Front half of the shell of a toy robot's left shoulder, which turns in the torso and carries the arm. Datum: the shoulder axis at the torso's middle; x outward, y up, z forward. It meets the rear half at z = 0.

- Torso bearings: 12.3 mm bores at x = 27 to 29.8 and 34.4 to 36.3. An O-ring, 10 mm inside with a 1.5 mm cord, runs in the first.
- Between them is a conical room, radius 9.9 mm at x = 30 and 10.45 mm at x = 33, where its corner is already rounding.
- The arm swings 100° forward from hanging. There a torso block above the axis, its face in z = 0, must stop it. The face starts at radius 6.2 mm, or 7.1 mm beyond x = 32.5.
- Load at the stop: 40 N at the fist, 100 mm from the axis.
- The upper arm's 16.4 mm ball swivels at (56.3, −10.9), its axis leaning 22° outward.
- A light panel, 14.6 by 31 mm, shows in front; its two 0.9 mm leads come from the torso.
- 100,000 a year.

The shell and its axle are moulded as one piece in ABS, each half carrying half of a 12 mm peg. Closing the shoulder completes the peg, and a 4.4 mm bore along it takes the leads.

A 13.8 mm flange at x = 32.8 to 34.2 lies behind the outer bearing, so the arm can't be pulled out. The O-ring's groove has a root of 10 mm, which squeezes the cord by 23%.

The stop is a lug, 4 mm wide, that covers 80° of the peg from straight below toward the front. After 100° of swing its end lies flat on the torso's block. The load is 4 N·m; at a radius of 8.1 mm that is 490 N on about 12 mm², or 40 MPa. This is close to the yield of ABS and has to be tested. The ring lies inboard of the lug, so its groove carries none of that torque.

Walls are 1.5 mm, and the ball's socket leaves 0.15 mm all round. Two bosses take screws from the rear half.

The model, in FreeCAD:

```python
"""Left shoulder front. X outward from the torso's middle, Y the height above the floor, Z forward; the shoulder axis lies at Y = 178."""

import FreeCAD as App
import Part
from FreeCAD import Vector
from math import copysign, cos, hypot, pi, radians, sin, tan

WALL = 1.5
DRAFT, SKIN_DRAFT = 0.6, 1.5
SLIDE = 0.3
PILOT_D = 1.8
PILOT_L = 16
BOSS_D, SPIGOT_L = 5, 1
TORSO_SIDE = 36.4
SHOULDER_Y = 178
SHOULDER = [(145.3, 39.8, 42.8, -2.5, 2.5, 2.2), (146.6, 37.8, 44.8, -6, 6, 2.4), (151, 36.8, 47.4, -10, 10, 2.8), (160, 36.8, 51.6, -14, 14, 3), (172, 36.8, 57, -17, 17, 3),
            (183, 36.8, 60, -17.5, 17.5, 3), (190, 37, 59.8, -15.3, 15.3, 2.8), (195, 40, 56.3, -10, 10, 2.4), (197.6, 46, 50.5, -2.5, 2.5, 2.2)]
LOBE = [(152, 42, 45, -3, 3, 2.2), (156, 41, 50.5, -8, 8, 2.4), (164, 42, 56.2, -11, 11, 2.6), (173, 44, 61.6, -12.5, 12.5, 2.6), (182, 46, 65, -12, 12, 2.6),
        (187.5, 48, 63.6, -9, 9, 2.4), (190.6, 53, 57.5, -2.5, 2.5, 2.2)]
INSERT = [(48.8, 192.6), (54.2, 191), (56.1, 186), (54.2, 175), (50.4, 164.6), (46.8, 161.7), (43.5, 164.4), (41.9, 172), (41.5, 185.5), (43.4, 191)]
SHOULDER_SCREWS = [(43.2, 155.5), (60.3, 184.2)]
PEG_OD, PEG_BORE, PEG_END, PEG_FLANGE_D, PEG_FLANGE_X = 12, 4.4, 26.4, 13.8, (32.8, 34.2)
RING_X = 28.4
RING_CORD = 1.5
RING_ROOT = 10
STOP_LUG, ARM_RANGE = [(30.1, 5.8), (30.2, 9.6), (32.9, 10.1), (34.1, 8.8), (34.1, 5.8)], (-30, 100)  # x and radius
ELBOW_AT = (64.5, 146.7)
ARM_SPLAY = 22
BALL_UP = 22
BALL_R = 8.2
STEM_R = (7, 5.5)

X, Y, Z = Vector(1, 0, 0), Vector(0, 1, 0), Vector(0, 0, 1)


def polygon(points):
    return Part.Face(Part.makePolygon(points + points[:1]))


def outline(points, z, grow=0):
    """A smooth closed wire through clockwise points (x, y) at height z, moved outward by grow."""
    spots = [Vector(x, y, z) for x, y in points]
    moved = []
    for a, b, c in zip(spots[-1:] + spots[:-1], spots, spots[1:] + spots[:1]):
        m = (b - a).normalize().cross(Vector(0, 0, -1))
        n = (c - b).normalize().cross(Vector(0, 0, -1))
        moved.append(b + (m + n) * (grow / (1 + m.dot(n))))
    curve = Part.BSplineCurve()
    curve.interpolate(Points=moved, PeriodicFlag=True)
    return Part.Wire([curve.toShape()])


def pad(points, z0, z1):
    """A prism that has the given outline at z0 and widens by draft toward z1."""
    return Part.makeLoft([outline(points, z0), outline(points, z1, abs(z1 - z0) * tan(radians(DRAFT)))], True, True)


def peg(at, d, z0, z1, draft=DRAFT):
    """A round of diameter d at z0 that widens by draft toward z1."""
    return Part.makeCone(d / 2, d / 2 + (z1 - z0) * tan(radians(draft)), z1 - z0, Vector(at[0], at[1], z0))


def turned(profile, base, axis, out):
    """A solid turned about an axis from corners (radius, place), drawn on the side that out points to."""
    return polygon([base + out * r + axis * place for r, place in profile]).revolve(base, axis, 360)


def even(rows, step):
    """Rows at even steps, on curves that pass through the given ones and never overshoot them."""
    steps = [hypot(b[0] - a[0], max(abs(q - p) for p, q in zip(a[1:5], b[1:5]))) for a, b in zip(rows, rows[1:])]
    rates = [[(q - p) / h for p, q in zip(a, b)] for a, b, h in zip(rows, rows[1:], steps)]
    slopes = [rates[0], *([2 * p * q / (p + q) if p * q > 0 else 0 for p, q in zip(a, b)] for a, b in zip(rates, rates[1:])), rates[-1]]
    out, count = [], round(sum(steps) / step)
    for i in range(count + 1):
        s, k = i * sum(steps) / count, 0
        while k < len(steps) - 1 and s > steps[k]:
            s, k = s - steps[k], k + 1
        t, h = s / steps[k], steps[k]
        out.append([(1 + 2 * t) * (1 - t) ** 2 * a + t * (1 - t) ** 2 * h * p + t * t * (3 - 2 * t) * b + t * t * (t - 1) * h * q
                    for a, b, p, q in zip(rows[k], rows[k + 1], slopes[k], slopes[k + 1])])
    return out


def arch_points(row, tilt, over, count=14):
    """Evenly spaced points on one half of a row's section, which begins a little past the parting and leans in for draft."""
    v, u0, u1, w0, w1, n = row
    half = (u1 - u0) / 2
    high = w1 + over
    lean = tan(radians(SKIN_DRAFT)) * abs(high)
    fine = []
    for k in range(121):
        t = pi * (1 - cos(pi * k / 120)) / 2
        rise = abs(sin(t)) ** (2 / n) if 0 < k < 120 else 0
        fine.append(Vector(u0 + half + (half - lean * rise) * copysign(abs(cos(t)) ** (2 / n), cos(t)), v + tilt * lean * rise, high * rise - over))
    run = [0]
    for a, b in zip(fine, fine[1:]):
        run.append(run[-1] + (b - a).Length)
    points, i = [fine[0]], 0
    for k in range(1, count):
        s = run[-1] * k / count
        while run[i + 1] <= s:
            i += 1
        points.append(fine[i] + (fine[i + 1] - fine[i]) * ((s - run[i]) / (run[i + 1] - run[i])))
    return points + [fine[-1]]


def arch(points, tilt):
    """A smooth curve through the points, with set slopes at its ends, closed by a line."""
    last = len(points) - 1
    lean = tan(radians(SKIN_DRAFT))
    slopes = [Vector(0, 0, 0) for p in points]
    slopes[0] = Vector(-lean, tilt, 1) * (points[0] - points[1]).Length
    slopes[last] = Vector(-lean, -tilt, -1) * (points[last - 1] - points[last]).Length
    # the slopes between that keep the curvature continuous
    for _ in range(40):
        for i in range(1, last):
            slopes[i] = ((points[i + 1] - points[i - 1]) * 3 - slopes[i - 1] - slopes[i + 1]) * 0.25
    poles = [points[0], points[0] + slopes[0] * (1 / 3)]
    for i in range(1, last):
        poles.append(points[i] * 2 - points[i - 1] - (slopes[i] * 2 + slopes[i - 1]) * (1 / 3))
    poles += [points[last] - slopes[last] * (1 / 3), points[last]]
    curve = Part.BSplineCurve()
    curve.buildFromPolesMultsKnots(poles, [4] + [1] * (last - 1) + [4], [float(i) for i in range(last + 1)], False, 3)
    return Part.Wire([curve.toShape(), Part.makeLine(points[last], points[0])])


def net(rows, step, over):
    """The points of a sculpted half body, each with its outward normal."""
    rows = even(rows, step)
    grid = [arch_points(r, 0.6 - 1.2 * i / (len(rows) - 1), over) for i, r in enumerate(rows)]

    def near(line, k):
        return line[min(k + 1, len(line) - 1)] - line[max(k - 1, 0)]

    def across(line, k):
        return near(line, k) if 0 < k < len(line) - 1 else Vector(0, 0, -1 if k else 1)

    return [[(p, near([g[j] for g in grid], i).cross(across(line, j)).normalize()) for j, p in enumerate(line)] for i, line in enumerate(grid)]


def skin(rows, inset=0, step=3.5, over=0.7):
    """Half of a smooth body lofted along Y, in front of Z = 0; inset moves its face inward.
    over: how far it runs past the parting."""
    lines, wires, slope = net(rows, step, over), [], tan(radians(SKIN_DRAFT))
    for i, line in enumerate(lines):
        points = [p - n * inset for p, n in line]
        for j in (0, -1):
            points[j] = Vector(points[j].x, points[j].y, line[j][0].z - 0.12 * inset)
        tilt = (0.6 - 1.2 * i / (len(lines) - 1)) * slope
        if i in (0, len(lines) - 1):
            level = sum(p.y for p in points) / len(points)
            points = [Vector(p.x, level + tilt * abs(p.z - points[0].z), p.z) for p in points]
        wires.append(arch(points, tilt))
    return Part.makeLoft(wires, True, False, False, 8)


def shoulder_form(inset=0):
    return skin(SHOULDER, inset, step=3).fuse(skin(LOBE, inset, step=3, over=1.2))


def nut_boss(at):
    return peg(at, BOSS_D, -2, 40).cut(peg(at, PILOT_D + 0.14, -3, PILOT_L, -DRAFT))


def spigot(at):
    """The end of a screw boss, which enters the other half and locates it."""
    r, p = BOSS_D / 2 - 0.05, PILOT_D / 2 + 0.08
    return turned([(p, -0.4), (p, SPIGOT_L - 0.3), (p + 0.3, SPIGOT_L), (r - 0.3, SPIGOT_L), (r, SPIGOT_L - 0.3), (r, -0.4)], Vector(at[0], at[1], 0), -Z, X)


def in_arm(shape):
    """From the upper arm's axes, Y up its length, into the left shoulder's."""
    return shape.rotated(Vector(0, 0, 0), Z, ARM_SPLAY).translated(Vector(ELBOW_AT[0], ELBOW_AT[1], 0))


def arm_form(grow=0):
    """Ball and stem of an upper arm."""
    r = BALL_R + grow
    low, side, top = Vector(0, BALL_UP - r, 0), Vector(0, BALL_UP, -r), Vector(0, BALL_UP + r, 0)
    section = Part.Face(Part.Wire([Part.Arc(low, side, top).toShape(), Part.makeLine(top, low)]))
    ball = section.revolve(Vector(0, 0, 0), Y, 360)
    stem = turned([(0, -8), (STEM_R[0] + grow + 0.7, -8), (STEM_R[1] + grow, BALL_UP - 4), (0, BALL_UP - 4)], Vector(0, 0, 0), Y, -Z)
    return ball.fuse(stem)


def ring_groove(at):
    """Corners of the groove for a friction ring in a journal."""
    r, g, w = PEG_OD / 2, RING_ROOT / 2, RING_CORD * 0.63
    return [(r, at - w - 0.05), (g, at - w), (g, at + w), (r, at + w + 0.05)]


def shoulder_peg():
    r, flange, (near, far) = PEG_OD / 2, PEG_FLANGE_D / 2, PEG_FLANGE_X
    return turned([(0, PEG_END - 0.3), (r - 0.4, PEG_END), (r, PEG_END + 0.4), *ring_groove(RING_X), (r, near), (flange, near + 0.1), (flange, far - 0.05), (r, far),
                   (r, TORSO_SIDE + 0.3), (r + 2, TORSO_SIDE + 0.4), (r + 2, TORSO_SIDE + 1.6), (0, TORSO_SIDE + 1.6)], Vector(0, SHOULDER_Y, 0), X, -Z)


def stop_lug():
    """A sector on each half of the peg, from the parting below the axis. The one that meets a stop presses on the other, so both halves carry the torque."""
    section = polygon([Vector(x, SHOULDER_Y - r, 0) for x, r in STOP_LUG])
    return section.revolve(Vector(0, SHOULDER_Y, 0), -X, 180 - ARM_RANGE[1])


def shoulder_half():
    inside = shoulder_form(WALL)
    for p in SHOULDER_SCREWS:
        inside = inside.cut(nut_boss(p))
    half = shoulder_form().cut(inside)
    half = half.fuse(shoulder_peg()).removeSplitter()
    half = half.cut(Part.makeBox(600, 600, 100, Vector(-300, -300, -100)))
    r, a, b = PEG_BORE / 2, PEG_END - 1, TORSO_SIDE + 4
    half = half.cut(turned([(0, a), (r, a), (r, b), (0, b)], Vector(0, SHOULDER_Y, 0), X, -Z))
    half = half.cut(in_arm(arm_form(SLIDE / 2)))
    half = half.cut(pad(INSERT, 20, 5))
    for p in SHOULDER_SCREWS:
        half = half.fuse(spigot(p))
    return half.fuse(stop_lug()).removeSplitter()


result = shoulder_half()
Part.show(result)
```
